- Closes the open end of a water cannon's swivel and forms the outer race of one of its two ball rows.
- Datum: the swivel's mid-plane, z positive into the housing.
- Housing: end face at z −35, 177 mm bore to −32, then M175 × 1.5 thread to −23.
- Spigot through the middle: 140 mm diameter, turning at 1 rpm at most.
- Balls: 29 of 15 mm, on a 140.6 mm circle at z −32. They are laid in while this part hangs loose on the spigot.
- Load: 17 kN sideways through the balls, and up to 20 kN pulling the part out of the housing.
- A fixed screw passes above, its lowest point at z −23.2. Room: z −60 to −23.2, 210 mm across.
- Outdoors; keep dust and spray out. Grease must reach the balls from outside.
- 600 a year.

The balls must go in before the ring is tightened, so its race is an open cup of 7.6 mm radius that needs no filling hole. It is turned from stainless 304 hollow bar, with cup, pilot and thread cut in one chucking so that they run true to each other.

A 176.96 mm pilot takes the 17 kN side load, which the thread should not. The thread is 6 mm long, above a relief groove. At half its area, 20 kN gives 20,000 / (π × 173 × 6 × 0.5) = 12 MPa.

On a smooth rim a spanner finds no hold, and the ring cannot be tightened properly. So four slots run across the rim, 14 mm wide and 6 mm deep, for the hook spanner that fits a bearing locknut of 195 mm. A pin spanner of that size has a pin of 8 mm or more, and its hole would leave at most 1 mm of the 10 mm rim on each side. The slots stand 90° apart, the nearest two 45° from the nipple. Behind each, 3 mm of the ring's seat on the housing is left.

The ring ends at z −23.5, 0.3 mm clear of the screw. A 144 mm groove holds an O-ring of 2.5 mm cord against the spigot, squeezed by 20%. Grease enters through an M6 nipple hole in the rim, and a 3 mm duct sloped at 50° brings it out in the cup's wall.

CAD program (FreeCAD, mm):

```python
"""Cover ring."""

import math

import FreeCAD as App
import Part
from FreeCAD import Vector

BREAK = 0.5  # lead-in on every turned corner
SPIGOT_D = 140
DRUM_D = 196
DRUM_END = -35
BALL_D, RACE_R = 15, 7.6
ROW_D, ROW_Z, ROW_PLAY = 140.6, -32, 0.04  # play: across, between its two races
RACE_GAP = 0.6
CUP_DROP = 0.07
DUST_Z = -43.7
FILL_ANGLE = 90  # of the grease holes, from +x
SLOTS, SLOT_W, SLOT_DEPTH = 4, 14, 6  # across the rim, for a hook spanner, as in a bearing locknut of 195 mm

RING_FACE, RING_BOSS_D, RING_BOSS_FACE = -45, 172, -47
RING_THREAD_D, RING_PILOT, RING_PILOT_TO, RING_TOP = 175, 177, ROW_Z, -23.5  # the pilot takes the outer row's side load
CUP_D, CUP_Z = round(ROW_D - (2 * RACE_R - BALL_D - ROW_PLAY / 2), 2), ROW_Z - CUP_DROP  # open above its middle, it needs no filling hole
RING_NIPPLE_Z, RING_DUCT_RISE, RING_DUCT_L = (RING_FACE + DRUM_END) / 2, 50, 19  # the duct comes out in the cup's wall, above the balls' track
RING_DUCT_WAY = Vector(0, -math.cos(math.radians(RING_DUCT_RISE)), math.sin(math.radians(RING_DUCT_RISE)))


def half(points):
    """The edges of a half section in the XZ plane from (radius, z) corners."""
    return Part.makePolygon([Vector(r, 0, z) for r, z in points]).Edges


def drilled(line, at, out):
    """Solid to take away for a blind hole, from its wall as (diameter, depth), with a 140 degree point."""
    d, depth = line[-1]
    tip = depth + d / 2 / math.tan(math.radians(70))
    points = [(0, 0), *[(d / 2, z) for d, z in line], (0, tip), (0, 0)]
    solid = Part.Face(Part.Wire(half(points))).revolve(Vector(0, 0, 0), Vector(0, 0, 1), 360)
    solid.Placement = App.Placement(at, App.Rotation(Vector(0, 0, 1), -out))
    return solid


# half section, down the bore and up the outside
bore_r = (SPIGOT_D + RACE_GAP) / 2
dust_r = (SPIGOT_D + 4) / 2
boss_r = RING_BOSS_D / 2
rim_r = (DRUM_D - 1) / 2
pilot_r = (RING_PILOT - 0.04) / 2
thread_r = RING_THREAD_D / 2
relief_r = 172.7 / 2
cup_r = CUP_D / 2 + RACE_R
cup_low = CUP_Z - math.sqrt(RACE_R**2 - (bore_r - CUP_D / 2) ** 2)
pilot_break = (pilot_r - thread_r) / 2.5  # smaller, on the narrow shoulder

edges = half([
    (bore_r, cup_low),
    (bore_r, DUST_Z + 1.65),
    (dust_r, DUST_Z + 1.65),
    (dust_r, DUST_Z - 1.65),
    (bore_r, DUST_Z - 1.65),
    (bore_r, RING_BOSS_FACE + BREAK),
    (bore_r + BREAK, RING_BOSS_FACE),
    (boss_r - BREAK, RING_BOSS_FACE),
    (boss_r, RING_BOSS_FACE + BREAK),
    (boss_r, RING_FACE),
    (rim_r - BREAK, RING_FACE),
    (rim_r, RING_FACE + BREAK),
    (rim_r, DRUM_END - BREAK),
    (rim_r - BREAK, DRUM_END),
    (pilot_r, DRUM_END),
    (pilot_r, RING_PILOT_TO - pilot_break),
    (pilot_r - pilot_break, RING_PILOT_TO),
    (relief_r, RING_PILOT_TO),
    (relief_r, RING_PILOT_TO + 2.5),
    (thread_r, RING_PILOT_TO + 2.5),
    (thread_r, RING_TOP - BREAK),
    (thread_r - BREAK, RING_TOP),
    (cup_r + BREAK, RING_TOP),
    (cup_r, RING_TOP - BREAK),
    (cup_r, CUP_Z),
])
race_mid = RACE_R * math.sqrt(0.5)
race = Part.Arc(
    Vector(cup_r, 0, CUP_Z),
    Vector(CUP_D / 2 + race_mid, 0, CUP_Z - race_mid),
    Vector(bore_r, 0, cup_low),
).toShape()
ring = Part.Face(Part.Wire([*edges, race])).revolve(Vector(0, 0, 0), Vector(0, 0, 1), 360)

# the spanner's slots, clear of the nipple
slot = Part.makeBox(2 * SLOT_DEPTH, SLOT_W, 20, Vector(rim_r - SLOT_DEPTH, -SLOT_W / 2, RING_NIPPLE_Z - 10))
for i in range(SLOTS):
    ring = ring.cut(slot.rotated(Vector(0, 0, 0), Vector(0, 0, 1), FILL_ANGLE + 45 + i * 360 / SLOTS))

# M6 for the grease nipple, drilled three pitches deeper than its thread
ring = ring.cut(drilled([(6, 0), (6, 7), (5, 7), (5, 10)], Vector(0, rim_r, RING_NIPPLE_Z), Vector(0, 1, 0)))
duct_at = Vector(0, 88, RING_NIPPLE_Z) + RING_DUCT_WAY * RING_DUCT_L
ring = ring.cut(drilled([(3, 0), (3, RING_DUCT_L)], duct_at, RING_DUCT_WAY))

result = ring.removeSplitter()
Part.show(result)
```
